An M6 thumb screw passes down through a hollow drone wing and pulls it onto a metal block. This part keeps the wing from being squashed. It stands between two plywood ribs whose faces are 10.2 mm apart and is bonded to both. Both skins have an 11 mm square opening for it. From the wing's underside, which is the datum and the block's top, the upper skin rises to 61.4 mm at the highest point under the screw's 13 mm head. Tightened with a key, the screw presses with about 2.5 kN. The wing comes off after every job. 200 a year are wanted.

All of the screw's force should run from head to block through metal. A square tube does that and gives each rib a flat face to bond to, which a round one wouldn't. I use 10 × 10 mm with 1.5 mm walls in 6061: it leaves 0.1 mm for adhesive on each side, and its 7 mm bore passes the M6 screw. The section is 10² − 7² = 51 mm², so 2.5 kN presses it to 49 MPa.

The length is 62 mm. That puts the top 0.6 mm above the skin's highest point under the head, so the head lands on the sleeve and never on the skin. It is a plain saw cut from stock tube.

CAD program (CadQuery, mm):

```python
"""Crush sleeve A."""

import cadquery as cq

SLEEVE = (10, 1.5)  # square crush sleeves between doubled ribs
SLEEVE_LENGTH = 62

result = (
    cq.Workplane("XY")
    .rect(SLEEVE[0], SLEEVE[0])
    .rect(SLEEVE[0] - 2 * SLEEVE[1], SLEEVE[0] - 2 * SLEEVE[1])
    .extrude(SLEEVE_LENGTH)
)
```
